Partway up a delivery robot, a light platform carries a computer, a router and a fan, and passes about 200 N from four slotted posts above, at (±145, ±88), to four below, at (±150, 45) and (±120, -135), all 20 mm square with M6 end screws; dimensions are in mm from its centre and top face, with the door toward -y. M4 screws hold the computer at x = -56 and 86, y = -90 and 0, and the router at (-21, 100) and (71, 100), while a 60 mm fan at (132, -30) blows through on M3 screws 50 mm apart. At 17 mm below the top face it also holds upright rails, whose inner faces lie at x = ±200, by M4 screws at y = 0, and two rubber sockets with 10 mm necks at x = ±60, seated on faces at y = -192, for the cover's pegs; cables pass through, and 2,000 are needed yearly.

The platform sits high enough for its mass to matter, so it is 3 mm aluminium. The grade, 5052-H32, bends without cracking. The forward upper posts overhang the lower ones by 43 mm: 50 N x 43 mm on a 40 mm strip less its screw hole gives about 42 MPa, which is modest.

Rails and cover need upright faces 17 mm below the top. Four tabs, each 20 mm wide, are bent down from the 382 mm disc and supply them without extra brackets. They reach 26 mm below the top face, which leaves metal round the 10 mm socket holes.

Three millimetres is thin for threads in aluminium, so the M3 and M4 screws go into press nuts, whose seats are drilled to 4.2 and 5.4 mm after laser cutting. The fan has a 56 mm opening, and four 24 mm holes take cable grommets. Reamed holes 9 mm inward of the upper posts' screws hold dowels that keep those posts square.

The part in CadQuery (millimetres):

```python
"""Shelf. Its underside lies at z = 0, and its top face, from which the brief measures, at z = 3."""

import cadquery as cq

SIDES = (1, -1)
PLATE = 3
DECK_R = 191


def both(*points):
    """Each point and its mirror image across the robot."""
    return [(s * p[0], *p[1:]) for p in points for s in SIDES]


def grid(centre, dx, dy):
    """The corners of a hole pattern; a pitch of 0 gives a pair."""
    return sorted({(centre[0] + i * dx / 2, centre[1] + j * dy / 2) for i in SIDES for j in SIDES})


LOWER_POSTS = both((150, 45), (120, -135))
MIDDLE_POSTS = both((145, 88), (145, -88))
CLOSE = {4: 4.2, 6: 6.2}  # close clearance holes, where the screw also locates
DOWEL_TIGHT = 5.98
POST_KEY = 9
NUT_HOLE = {3: 4.2, 4: 5.4}  # for self-clinching nuts
RAIL_X = 200
TAB_W = 20
TAB_L = 26
TAB_HOLE = 17
SHELL_BOSS_X = 60
SHELL_BOSS_Y = -192
SHELL_SOCKET = (6.8, 10, 13, 1.5)
SHELL_BOSSES = both((SHELL_BOSS_X, PLATE - TAB_HOLE))
GROMMET = (20, 24, 29, 2)
GROMMET_HOLE = GROMMET[1]
SHELF_GROMMETS = [(-115, 45), (-172, -30), (110, 45), (-105, -95)]
COMPUTER = ((15, -45), (130, 120, 48), (142, 90))
ROUTER = ((25, 100), (80, 60, 25), (92, 0))
FAN_AT, FAN, FAN_PITCH = (132, -30), (60, 15), 50
FAR = 600  # wider than the part, for holes through all


def drill(plane, points, d):
    """The cutter for holes through all."""
    return cq.Workplane(plane).pushPoints(points).circle(d / 2).extrude(FAR, both=True)


def feet(*units):
    return [hole for centre, _, pitch in units for hole in grid(centre, *pitch)]


def post_keys(posts):
    return [(x - POST_KEY if x > 0 else x + POST_KEY, y) for x, y in posts]


def tab(workplane, reach, drop, width):
    """A tab that runs out from the deck's edge to reach, and is bent down there
    with an inside radius of one thickness."""
    t = PLATE if reach > 0 else -PLATE
    return (
        workplane.moveTo(0.9 * reach, PLATE)
        .lineTo(reach - 2 * t, PLATE)
        .tangentArcPoint((reach, -PLATE), relative=False)
        .lineTo(reach, PLATE - drop)
        .lineTo(reach - t, PLATE - drop)
        .lineTo(reach - t, -PLATE)
        .tangentArcPoint((reach - 2 * t, 0), relative=False)
        .lineTo(0.9 * reach, 0)
        .close()
        .extrude(width / 2, both=True)
    )


deck = cq.Workplane("XY").circle(DECK_R).extrude(PLATE)
for s in SIDES:
    deck = deck.union(tab(cq.Workplane("XZ"), s * RAIL_X, TAB_L, TAB_W))
    deck = deck.union(tab(cq.Workplane("YZ").workplane(offset=s * SHELL_BOSS_X), SHELL_BOSS_Y, TAB_L, TAB_W))

result = (
    deck.cut(drill("YZ", [(0, PLATE - TAB_HOLE)], NUT_HOLE[4]))
    .cut(drill("XZ", SHELL_BOSSES, SHELL_SOCKET[1]))
    .cut(drill("XY", SHELF_GROMMETS, GROMMET_HOLE))
    .cut(drill("XY", [FAN_AT], FAN[0] - 4))
    .cut(drill("XY", LOWER_POSTS + MIDDLE_POSTS, CLOSE[6]))
    .cut(drill("XY", post_keys(MIDDLE_POSTS), DOWEL_TIGHT))
    .cut(drill("XY", feet(COMPUTER, ROUTER), NUT_HOLE[4]))
    .cut(drill("XY", grid(FAN_AT, FAN_PITCH, FAN_PITCH), NUT_HOLE[3]))
)
```
